Moving member of a small air slide, 80 mm stroke. Datum: its front end (x), centre line (y), ball-row height (z), mm.

- Two rows of 3.5 mm balls at y ±10, held over 61 mm, moving half as far as the slide. Fixed rails' faces at y ±11; housing walls at ±12.2 above the rails.
- The housing is 143.5 long, its front face 1.5 behind this part's front end when retracted.
- Acetal racks, 50.3 long and 1.4 high (1.7 over their crush beads), backs 3.8 inward of the ball centres, centred at x 93.6. A 5.8 mm pinion in each ball cage rolls between them and the rails' racks.
- Tools on top: M4 with 7 mm sleeves, 10 mm grid.
- Base screws pass through when retracted, at x 27, 37, 67, 77; heads 7 mm.
- Front plate: M2.5 at y ±5.5, z 0.5. Tail block: M2.5 at y -5.5 and 0, z 0.5. Each has a 3.5 x 5 spring pin.
- Loads: 971 N down, up or to either side mid-length, retracted; 40 N down 10 mm ahead of the front end, extended.
- 2,000 a year.

Balls roll directly on this part, so it is 440C hardened to 58 HRC. It is sawn from a drawn profile, milled and tapped while soft, then hardened and ground on the top and raceways. Each gothic arch has a root relief that clears the grinding wheel.

At 144 mm long it still has 62.5 mm inside the housing at full stroke, enough for the 61 mm cage. Eight holes stand in one row from x 7 at 10 mm pitch. Four are M4 with sleeve seats; four are plain 8 mm holes that pass the base screws' heads.

A flange 1.1 mm thick and 23.6 mm wide covers the balls and clears the walls by 0.4 mm a side. In the 40 N case the bending moment at the last access hole is 40 x 87 = 3,480 N mm, about 50 MPa, which is low for this steel.

CAD program (FreeCAD, mm):

```python
"""Slide. Here z runs from the housing's base, so the ball rows are at z 19.5."""

import math
import FreeCAD as App
import Part
from FreeCAD import Vector

STROKE = 80
PITCH = {2.5: 0.45, 3: 0.5, 4: 0.7, 6: 0.5, 11: 0.5}  # M6 and M11 are fine threads
RUN_OUT = 3  # pitches of core hole under a blind thread
SCREW = 2.5
SLEEVE_D = 3.5
SLEEVE_SEAT = 2.6
GRID, TOOL_THREAD, SEAT_D, SEAT_DEPTH = 10, 4, 7, 1.6
YOKE_T = 10
YOKE_SCREWS = [(-5.5, 20), (5.5, 20)]
SLIDE_L, SLIDE_W, SLIDE_TOP = 144, 23.6, 23.5
SLIDE_BOTTOM, SLIDE_THREAD, FLANGE_T = 17, 9.5, 1.1  # the flange covers the balls
FIRST_HOLE, ACCESS_D = 7, 8
SLIDE_SEATS = [FIRST_HOLE + GRID * i for i in (0, 1, 4, 5)]
SLIDE_ACCESS = [FIRST_HOLE + GRID * i for i in (2, 3, 6, 7)]
GUIDE_Y, GUIDE_Z, GUIDE_GAP, BALL_D = 10, 19.5, 2, 3.5
FLANK_R, CONTACT_ANGLE = 1.9, 40
RELIEF_W = 1.5
SLIDE_RELIEF = 2.1
RACK_BACK = 3.8
CAGE_X = 82.2
MODULE = 0.4
RACK_TEETH = 40
RACK_SET_BACK = 1  # teeth; the slide is fed in with the cages 4 past its tail, and its racks carry the pinions until they meet those of the rails
BLOCK_SCREWS = [(-5.5, 20), (0, 20)]
TOOTH_PITCH = MODULE * math.pi
RACK_L, RACK_SHIFT = RACK_TEETH * TOOTH_PITCH, round(STROKE / 4 / TOOTH_PITCH) * TOOTH_PITCH
MOVING_RACK_X = CAGE_X + RACK_SET_BACK * TOOTH_PITCH + RACK_SHIFT


def blind_thread(d, depth, start, direction):
    return [
        Part.makeCylinder(d / 2, depth, start, direction),
        Part.makeCylinder((d - PITCH[d]) / 2, depth + RUN_OUT * PITCH[d], start, direction),
    ]


def raceway(relief, mouth):
    """The upper half of a gothic arch with its relief, as (depth, height) from the balls' centre."""
    offset, angle = FLANK_R - BALL_D / 2, math.radians(CONTACT_ANGLE)
    back, drop = offset * math.cos(angle), offset * math.sin(angle)

    def height(depth):
        return math.sqrt(FLANK_R**2 - (depth + back) ** 2) - drop

    corner = math.sqrt(FLANK_R**2 - (RELIEF_W / 2 + drop) ** 2) - back
    middle = (mouth + corner) / 2
    return [
        (mouth, height(mouth)),
        (middle, height(middle)),
        (corner, RELIEF_W / 2),
        (relief, RELIEF_W / 2),
    ]


def slide_section():
    side, under = GUIDE_Y - GUIDE_GAP / 2, SLIDE_TOP - FLANGE_T
    half = [(side, SLIDE_BOTTOM), (side, under), (SLIDE_W / 2, under), (SLIDE_W / 2, SLIDE_TOP)]
    groove = raceway(SLIDE_RELIEF, GUIDE_GAP / 2)

    def flank(s):
        """The edges of one side, from the bottom to the top."""
        foot, neck, wing, tip = [Vector(0, s * y, z) for y, z in half]
        lower = [Vector(0, s * (GUIDE_Y - d), GUIDE_Z - h) for d, h in groove]
        upper = [Vector(0, s * (GUIDE_Y - d), GUIDE_Z + h) for d, h in groove]
        return [
            Part.makeLine(foot, lower[0]),
            Part.Arc(lower[0], lower[1], lower[2]).toShape(),
            Part.makeLine(lower[2], lower[3]),
            Part.makeLine(lower[3], upper[3]),
            Part.makeLine(upper[3], upper[2]),
            Part.Arc(upper[2], upper[1], upper[0]).toShape(),
            Part.makeLine(upper[0], neck),
            Part.makeLine(neck, wing),
            Part.makeLine(wing, tip),
        ]

    top = Part.makeLine(Vector(0, SLIDE_W / 2, SLIDE_TOP), Vector(0, -SLIDE_W / 2, SLIDE_TOP))
    bottom = Part.makeLine(Vector(0, -side, SLIDE_BOTTOM), Vector(0, side, SLIDE_BOTTOM))
    return Part.Face(Part.Wire(flank(1) + [top] + flank(-1)[::-1] + [bottom]))


def rack_pocket():
    x, r = MOVING_RACK_X - YOKE_T, RELIEF_W / 2
    x1, x2 = x - RACK_L / 2, x + RACK_L / 2

    def at(px, pz):
        return Vector(px, -GUIDE_Y, GUIDE_Z + pz)

    outline = Part.Wire([
        Part.makeLine(at(x1, -r), at(x2, -r)),
        Part.Arc(at(x2, -r), at(x2 + r, 0), at(x2, r)).toShape(),
        Part.makeLine(at(x2, r), at(x1, r)),
        Part.Arc(at(x1, r), at(x1 - r, 0), at(x1, -r)).toShape(),
    ])
    return Part.Face(outline).extrude(Vector(0, RACK_BACK, 0))


slide = slide_section().extrude(Vector(SLIDE_L, 0, 0))

pocket = rack_pocket()
cuts = [pocket, pocket.mirror(Vector(0, 0, 0), Vector(0, 1, 0))]

for x in SLIDE_SEATS:
    cuts.append(Part.makeCylinder(TOOL_THREAD / 2, SLIDE_TOP, Vector(x, 0, 0)))
    cuts.append(Part.makeCylinder(SEAT_D / 2, SEAT_DEPTH, Vector(x, 0, SLIDE_TOP - SEAT_DEPTH)))
for x in SLIDE_ACCESS:
    cuts.append(Part.makeCylinder(ACCESS_D / 2, SLIDE_TOP, Vector(x, 0, 0)))

for x, inward, screws in (
    (0, Vector(1, 0, 0), YOKE_SCREWS),
    (SLIDE_L, Vector(-1, 0, 0), BLOCK_SCREWS),
):
    for y, z in screws:
        start = Vector(x, y, z)
        cuts.append(Part.makeCylinder(SLEEVE_D / 2, SLEEVE_SEAT, start, inward))
        cuts += blind_thread(SCREW, SLIDE_THREAD, start, inward)

for tool in cuts:
    slide = slide.cut(tool)

result = slide.removeSplitter()
Part.show(result)
```
